On each side of a 140 kg indoor robot, one of these carries two casters and the fixed end of the drive suspension. We need 800 a year, for left and right. Measure x along the robot from the drive axle and y outward from its centreline. The steel chassis wall has its outer face at y 95, from x -345 to 345, and upright ribs stand over the part at x ±262.

M12 caster stems sit at (±305, 212); each may carry 690 N, with the wheel trailing 38 mm. At y 183 come an M8 bump-stop stud (x 0), a 50 mm spring passing through (x 85), its top support's M5 pillars (x 45 and 125) and an M8 check rod (x 160). Further M5 fixings: skirt pillars at x -215, 10, 235, y 197; electronics at x ±25, ±225, y 136; a bumper at (-333, 148) and (-333, 174); an earth at (-292, 140).

The casters set the thickness. With a wheel trailing outward, 690 N acts about 80 mm beyond the rib, or 55 Nm. Over a strip as wide as the 72 mm caster head, 6 mm plate sees about 127 MPa, against 235 MPa yield. In 3 mm sheet it would be four times as much, and the plate would bend.

Six millimetres also gives seven turns of M5 thread, so pillars, electronics and earth screw straight in without nuts. I use S235 because the part is welded to a steel wall.

It is a flat laser-cut plate, 690 x 155 mm, with its outer corners cut back and rounded. The threads are drilled and tapped afterwards. All holes go straight through, so one drawing serves both sides: turned over, the right-hand plate becomes the left. The spring gets a 60 mm hole, 5 mm clear all round, because it leans as the suspension moves.

CAD program (build123d, mm):

```python
"""Shelf. Drawn for the right side; turned over, it serves the left."""

from build123d import *

SHEET = 3
BAY_X = 345
BAY_Y = 92
SHELF_T = 6
SHELF_Y = 250
WALL_Y = BAY_Y + SHEET
CASTER_X = 305
CASTER_Y = 212
PILLAR_X = (-215, 10, 235)
PILLAR_Y = 197
BOX_X, BOX_Y, BOX_PITCH, BOX_SCREW_Y = 125, 126, 200, 10
CORNER_SCREWS = [(-333, 148), (-333, 174)]
EARTH_ON_SHELF = (-292, 140)
CLEAR = {3: 3.4, 4: 4.5, 5: 5.5, 6: 6.6, 8: 9, 12: 12.5}
ARM_Y = 163
ARM_T = 40
SPRING_X = 85
SPRING_D = 50
SPRING_PLATE_PITCH = 80
BUFFER_STUD = 8
CHECK_X = 160
ARM_MID = ARM_Y + ARM_T / 2
SIDES = (-1, 1)  # both ways along x


def outline(corners, inset=0):
    """A face through corners (x, y) or (x, y, radius)."""
    with BuildSketch() as sketch:
        Polygon(*[c[:2] for c in corners], align=None)
        for x, y, *radius in corners:
            if radius:
                fillet(sketch.vertices().sort_by_distance((x, y, 0))[0], radius[0])
        if inset:
            offset(amount=-inset)
    face = sketch.face()
    return face if face.normal_at().Z > 0 else -face


BOX_SCREWS = [(side * BOX_X + end * BOX_PITCH / 2, BOX_Y + BOX_SCREW_Y) for side in SIDES for end in SIDES]
BUFFER_AT, CHECK_AT = (0, ARM_MID), (CHECK_X, ARM_MID)
SPRING_PLATE_SCREWS = [(SPRING_X + side * SPRING_PLATE_PITCH / 2, ARM_MID) for side in SIDES]

half = [(BAY_X, WALL_Y), (BAY_X, CASTER_Y, 20), (322, SHELF_Y, 20)]
with BuildPart() as shelf:
    with BuildSketch(Plane.XY.offset(-SHELF_T / 2)):
        add(outline([*half, *[(-x, y, *r) for x, y, *r in half[::-1]]]))
        for d, places in ((CLEAR[12], [(side * CASTER_X, CASTER_Y) for side in SIDES]), (SPRING_D + 10, [(SPRING_X, ARM_MID)]), (BUFFER_STUD, [BUFFER_AT]), (CLEAR[8], [CHECK_AT]),
                          (5, [(x, PILLAR_Y) for x in PILLAR_X] + SPRING_PLATE_SCREWS + BOX_SCREWS + CORNER_SCREWS + [EARTH_ON_SHELF])):
            with Locations(*places):
                Circle(d / 2, mode=Mode.SUBTRACT)
    extrude(amount=SHELF_T)

result = shelf.part
```
